- Joins two belt pulleys into one turning unit on a fixed 5 mm axle.
- Datum: the hub end nearest the machine's block, z = 0.
- A 685 bearing (5 x 11 x 5 mm) at each end, outer faces at z = 0 and 25. Between their inner rings lies a spacer 7 mm across and 15 mm long.
- Pulleys with 14 mm bores, at z = 0 to 11.5 and 11.5 to 24. Both are cross-drilled 1.6 mm, at z = 6.5 and 17.75.
- The whole torque, 0.75 N m at peak, passes from one pulley to the other.
- Bearings must keep their running clearance.
- Indoors, open to oily air; 100 a year.

An 11 mm bearing inside a 14 mm pulley leaves a wall of only 1.5 mm. Pressed-on pulleys would squeeze it onto the bearings. The outside is therefore 13.96 mm, and the pulleys are bonded and pinned. At peak, 0.75 N m at 7 mm radius puts 107 N on a 1.5 mm pin, about 61 MPa.

A flange 22 mm across and 1 mm thick at the far end stops the pulleys, which both slide on from the other side. The 9.5 mm through bore clears the spacer by 1.25 mm and leaves a 0.75 mm shoulder behind each bearing. The seats are 10.99 mm for a light press.

Type 303 stainless cuts cleanly in thin walls and needs only passivating. The outside and one seat are turned in one chucking. The other seat is turned from a collet on that outside, which keeps the two in line.

The model, in CadQuery:

```python
"""Counter hub."""

import cadquery as cq

LEAD_IN = 0.3
SEAT_FIT = 0.01
HUB_BEARING = (5, 11, 5)
HUB_D = 13.96
HUB_L = 25
HUB_FLANGE = (22, 1)
HUB_BORE = 9.5
NARROW_L = 11.5
WIDE_L = 12.5
CROSS_PINS = (6.5, NARROW_L + WIDE_L / 2)
CROSS_HOLE = 1.6


def seat_size(bearing):
    return bearing[1] - SEAT_FIT, bearing[2]


def revolved(points):
    """Turns a profile of (diameter, z) about z."""
    return (
        cq.Workplane("XZ")
        .polyline([(d / 2, z) for d, z in points])
        .close()
        .revolve(360, (0, 0, 0), (0, 1, 0))
    )


def make_counter_hub():
    seat_d, seat_l = seat_size(HUB_BEARING)
    hub = revolved([
        (seat_d + 2 * LEAD_IN, 0),
        (HUB_D - 2 * LEAD_IN, 0),
        (HUB_D, LEAD_IN),
        (HUB_D, HUB_L - HUB_FLANGE[1]),
        (HUB_FLANGE[0], HUB_L - HUB_FLANGE[1]),
        (HUB_FLANGE[0], HUB_L),
        (seat_d + 2 * LEAD_IN, HUB_L),
        (seat_d, HUB_L - LEAD_IN),
        (seat_d, HUB_L - seat_l),
        (HUB_BORE, HUB_L - seat_l),
        (HUB_BORE, seat_l),
        (seat_d, seat_l),
        (seat_d, LEAD_IN),
    ])
    cross_holes = (
        cq.Workplane("YZ")
        .pushPoints([(0, z) for z in CROSS_PINS])
        .circle(CROSS_HOLE / 2)
        .extrude(HUB_D)
    )
    return hub.cut(cross_holes)


result = make_counter_hub()
```
